- Tilting housing for a dividing head's spindle and worm, −10° to 90°, readable to 1°.
- Datum: where tilt and spindle axes cross; x right, y forward, z up, in mm.
- Cradle: radius 66.55, wrapping 110°, with 60° dovetail lips, 60.6 apart at radius 69.5, undercut to 74.5. Wedges press the right flank.
- Front bearing seat: 68 spigot, flange at y 36. Rear ring: 46 across, y −57.5 to −47.5.
- Wheel and lock ring, 60 across, enter from the front.
- Worm sleeve: 32, from the right at y 8, z −35; M20 × 1.5 thrust plug opposite.
- Direct-index pin: 8, at z 49; its 12 mm pinion shaft enters from the left at y 10, z 57.2.
- M8 lock screws: both sides, y −25, z 24.
- Fixed 6 mm stop screw: x −37.5, y 16.5, tip at z −60.5.
- Tilt is read at a fixed rear edge, z −2.
- Bearings: 1,250 N front, 750 N rear.
- Coolant, chips. 1,500 yearly.

Everything that turns has to tilt together and still be clamped firmly, so the body is a drum of radius 66.5 lying in the cradle. A middle band of radius 73 has 60° flanks; the wedges press on one and draw the drum down into its seat.

A full drum could not get past the dovetail lips. I cut the front flat 36 mm from the axis: turned down, the flat lets the body drop in, and it then rolls upright. The same flat carries the bearing seat.

It is sand-cast GJL-300, stress relieved and then machined. A core forms the 63 mm room, which passes the 60 mm lock ring with 1.5 mm all round.

The stop screw runs in a slot 7 mm wide and 7.5 mm deep under the drum. Its round ends stop the tilt at −10.5° and 92°, just outside the scale. The ticks are cut at the rim of the right face, where a degree measures 66.5 × π/180 = 1.16 mm, wide enough to read.

The model, in CadQuery:

```python
"""Body."""

import cadquery as cq
from math import acos, asin, atan2, cos, degrees, hypot, radians, sin, tan

PITCH = {3: 0.5, 4: 0.7, 5: 0.8, 6: 1, 8: 1.25, 10: 1.5, 12: 1.75}
X = cq.Vector(1, 0, 0)
Y = cq.Vector(0, 1, 0)


def polar(r, angle):
    return r * cos(radians(angle)), r * sin(radians(angle))


def circle_of(r, count, z):
    return [(*polar(r, 360 * k / count), z) for k in range(count)]


FINE = 1.5
TICK_DEPTH, TICK_ANGLE = 0.25, 60
CENTRE, TILT, TILT_STOPS = 100, (-10, 90), (-10.5, 92)  # the scale, and the stops beyond its ends
WALL_TOP = 90
SIDE, SIDE_R, BAND, BAND_R = 45.5, 66.5, 32, 73  # half widths and radii of the body
FRONT = 36  # the flat is wide enough to pass the cradle's lips
DOVETAIL_ANGLE, FLANK_R, ROOT_FILLET = 60, 72.5, 2
STOP_X, STOP_Y, STOP_SEAT, STOP_D, STOP_L = -37.5, 16.5, 14.5, 6, 25  # a screw in the base runs in a slot under the body
STOP_SLOT_W, STOP_SLOT_DEEP, STOP_END_R = 7, 7.5, 10
INDEX_SIZE = (13, 19, 8)
RING_Y = -57.5
RING_D = 46
RING_L = 10
RING_BOLTS = 17.5
ROOM_Y = -41
ROOM_D = 63
SEAT_Y = 24
SEAT_D = 68
SEAT_BOLTS = 38
DIRECT_R = 49
WORM_Y = 4
WORM_DROP = 35
WORM_END = -25
THROW = 4
SLEEVE_D = 32
SLEEVE_L = 24.5
HUB_SLOT_R = 22
HUB_SCREW_ANGLES = (115, 295)
PLUG_D = 20
PLUG_L = 20
NECK = 10
PINION_Y = 10
LOCK_Y = -25
LOCK_Z = 24
RACK_MODULE = 0.8
PINION_TEETH = 12
PINION_SHIFT = 0.3
PINION_SHAFT = 12
PINION_END = -50.3
RACK_D = 8
RACK_Y = -4
RACK_LINE = RACK_D / 2 - RACK_MODULE
PINION_Z = DIRECT_R + RACK_LINE + RACK_MODULE * (PINION_TEETH / 2 + PINION_SHIFT)
KEEPER_Z = -21.5
LOCK_THREAD = 8
LOCK_NECK = -6
LUG_X = 15
POINTER_ANGLE = 20


def flank(r):
    """The half width of the dovetail at a radius."""
    return BAND - (FLANK_R - r) / tan(radians(DOVETAIL_ANGLE))


def tick_length(degree, longest):
    return longest * (1 if degree % 10 == 0 else 0.8 if degree % 5 == 0 else 0.55)


HALF_BODY = [(BAND - BAND_R + FLANK_R, BAND_R), (BAND, FLANK_R), (flank(SIDE_R), SIDE_R), (SIDE, SIDE_R), (SIDE, 0)]
BODY = [(-x, r) for x, r in HALF_BODY[::-1]] + HALF_BODY
OIL_Z = 6.5


def on_spindle(places):
    """Places round the spindle, in the body's coordinates."""
    return [(y, z, x) for x, y, z in places]


HUB_SCREWS = [(SIDE, WORM_Y + THROW + y, z - WORM_DROP) for y, z in (polar(HUB_SLOT_R, a) for a in HUB_SCREW_ANGLES)]
OILERS = [(-SIDE, RING_Y + OIL_Z, 0), (-SIDE, WORM_Y, 10)]
PLUG_SCREW, KEEPER = (WORM_END - PLUG_L / 2, FRONT, -WORM_DROP), (-SIDE - KEEPER_Z, FRONT, PINION_Z)
POINTER = (0, *polar(BAND_R, 90 - POINTER_ANGLE))
# places, direction, diameter, depth and, for a tapped hole, pitch
BODY_HOLES = dict(
    seat=([(0, FRONT, 0)], -Y, SEAT_D, FRONT - SEAT_Y + 1),
    seat_screws=(on_spindle(circle_of(SEAT_BOLTS, 3, FRONT)), -Y, 4, 8, PITCH[4]),
    rack=([(0, FRONT, DIRECT_R)], -Y, RACK_D, FRONT - RACK_Y),
    keeper=([KEEPER], -Y, 5, FRONT - PINION_Y - 3, PITCH[5]),
    plug_screw=([PLUG_SCREW], -Y, 5, FRONT - WORM_Y - THROW - 7, PITCH[5]),
    ring=([(0, -BAND_R, 0)], Y, RING_D, BAND_R + RING_Y + RING_L),
    ring_screws=(on_spindle(circle_of(RING_BOLTS, 3, RING_Y + RING_L)), Y, 4, 8.5, PITCH[4]),
    worm=([(SIDE, WORM_Y + THROW, -WORM_DROP)], -X, SLEEVE_D - 0.5, SIDE - WORM_END + 0.5),
    sleeve=([(SIDE, WORM_Y + THROW, -WORM_DROP)], -X, SLEEVE_D, SLEEVE_L + 2),
    hub_screws=(HUB_SCREWS, -X, 5, 14, PITCH[5]),
    plug=([(-SIDE, WORM_Y + THROW, -WORM_DROP)], X, PLUG_D, PLUG_L + 4, FINE),
    pinion=([(-SIDE, PINION_Y, PINION_Z)], X, PINION_SHAFT, 0.2 - PINION_END),
    lock=([(-SIDE, LOCK_Y, LOCK_Z)], X, LOCK_THREAD, SIDE - LUG_X + 3, PITCH[LOCK_THREAD]),
    lock_neck=([(-SIDE, LOCK_Y, LOCK_Z)], X, NECK + 0.1, 2 - LOCK_NECK),
    anchor=([(SIDE, LOCK_Y, LOCK_Z)], -X, LOCK_THREAD, SIDE - LUG_X + 3, PITCH[LOCK_THREAD]),
    oil=(OILERS, X, 3.3, 24),
    oilers=(OILERS, X, 6, 6.5),
    pointer=([POINTER], cq.Vector(0, *polar(-1, 90 - POINTER_ANGLE)), 4, 8.5, PITCH[4]))
TILT_TICKS = [(180 + degrees(asin((CENTRE - WALL_TOP - INDEX_SIZE[2]) / SIDE_R)) - a, tick_length(a, 7)) for a in range(TILT[0], TILT[1] + 1)]


def drilled(part, places, along, d, depth, pitch=0):
    for p in places:
        part = part.cut(cq.Solid.makeCylinder(d / 2, depth, cq.Vector(*p), along))
        if pitch:
            part = part.cut(cq.Solid.makeCylinder((d - pitch) / 2, depth + 2 * pitch, cq.Vector(*p), along))
    return part


def tick(angle, length):
    """The vee that an engraving point leaves on the side, from its rim inwards."""
    half = 2 * TICK_DEPTH * tan(radians(TICK_ANGLE / 2))
    plane = cq.Plane(cq.Vector(SIDE, *polar(SIDE_R, angle)), X, cq.Vector(0, *polar(-1, angle)))
    vee = [(TICK_DEPTH, half), (TICK_DEPTH, -half), (-TICK_DEPTH, 0)]
    return cq.Workplane(plane).polyline(vee).close().extrude(length)


STOP_PATH = SIDE_R - STOP_SLOT_DEEP + STOP_END_R


def stop_end(tilt, side):
    """The angle of the slot's round end, which meets the edge of the stop screw's tip at that tilt."""
    y, z = STOP_Y + side * STOP_D / 2, STOP_SEAT + STOP_L - 0.5 - CENTRE
    return 360 - tilt + degrees(atan2(z, y) - side * acos((STOP_PATH**2 + y**2 + z**2 - STOP_END_R**2) / (2 * STOP_PATH * hypot(y, z))))


STOP_ENDS = stop_end(TILT_STOPS[1], -1), stop_end(TILT_STOPS[0], 1)

body = (
    cq.Workplane("XY")
    .polyline(BODY)
    .close()
    .revolve(360, (0, 0, 0), (1, 0, 0))
    .edges()
    .filter(lambda e: abs(abs(e.Center().x) - flank(SIDE_R)) < 0.01)
    .fillet(ROOT_FILLET)
    .faces("<X or >X")
    .edges("%CIRCLE")
    .chamfer(0.8)
)
body = body.cut(
    cq.Workplane("XY", origin=(0, FRONT, 0)).box(2 * BAND_R, BAND_R, 2 * BAND_R, centered=(True, False, True))
)

# cored
room = (
    cq.Workplane("XZ", origin=(0, ROOM_Y, 0))
    .circle(ROOM_D / 2)
    .extrude(ROOM_Y - FRONT)
    .faces("<Y")
    .edges()
    .fillet(3)
    .faces("<Y")
    .workplane()
    .circle(14)
    .extrude(BAND_R + ROOM_Y)
)
body = body.cut(room)

start, end = STOP_ENDS
middle = (start + end) / 2
inner, outer = STOP_PATH - STOP_END_R, STOP_PATH + STOP_END_R
stop_slot = (
    cq.Workplane("YZ", origin=(STOP_X, 0, 0))
    .moveTo(*polar(inner, start))
    .threePointArc(polar(inner, middle), polar(inner, end))
    .tangentArcPoint(polar(outer, end), relative=False)
    .threePointArc(polar(outer, middle), polar(outer, start))
    .tangentArcPoint(polar(inner, start), relative=False)
    .close()
    .extrude(STOP_SLOT_W / 2, both=True)
)
body = body.cut(stop_slot)

for holes in BODY_HOLES.values():
    body = drilled(body, *holes)

body = body.cut(cq.Compound.makeCompound([tick(a, length).val() for a, length in TILT_TICKS]))

result = body
```
